- The seat and back frames of a weight bench turn on M10 bolts that cross their rails. This part gives each rail a bearing there.
- Rail: steel tube, 20 mm wide across the bolt, 40 mm high, wall 1.5 mm. The bolt crosses at mid-height. Datum: the rail's middle plane, so its faces are at ±10 mm.
- Bolt: plain 10 mm shank. In the rail next to the nut, up to 4 mm of the width lies on the bolt's thread.
- Against the rail's faces lie washers, 20 mm outside and 2 mm thick; some are nylon and slide as the frame turns. Nothing may stand proud under them.
- Load: 1.75 kN across the bolt, half of the 3.5 kN that a pair of rails carries.
- Slow, occasional turning; indoors, not greased.
- 16,000 a year, eight per bench.

A bolt bearing on the rail's two bare walls would press with 1,750 / (2 x 1.5 x 10) = 58 MPa and wear the holes oval. A sleeve through the full 20 mm width has at least 16 mm of plain shank in it, which brings this down to 1,750 / (10 x 16) = 11 MPa. It also keeps the rail from being squeezed flat by the bolt.

It is mild steel like the rail, so it welds readily. The outside is 15 mm and the finished bore 10.2 mm, which leaves a 2.4 mm wall.

Both outer edges have a 1 mm chamfer. The weld fills it and is dressed flush, so the washers lie flat.

The sleeve is parted from 15 x 2.5 tube in a lathe, which cuts the chamfers in the same run. Welding distorts the bore, so it is reamed afterwards and masked during powder coating.

CAD program (CadQuery, mm):

```python
"""Pivot sleeve."""

import cadquery as cq

RAIL_W = 20
PIVOT_SLEEVE_D = 15  # sleeves in the rails take the pivots' load and clamp
PIVOT_BORE, WELD_PREP = 10.2, 1  # the pivot bolts' plain shanks run in welded sleeves and tubes, reamed after welding

result = (
    cq.Workplane("XY")
    .cylinder(RAIL_W, PIVOT_SLEEVE_D / 2)
    .edges("%CIRCLE")
    .chamfer(WELD_PREP)
    .faces(">Z")
    .workplane()
    .hole(PIVOT_BORE)
)
```
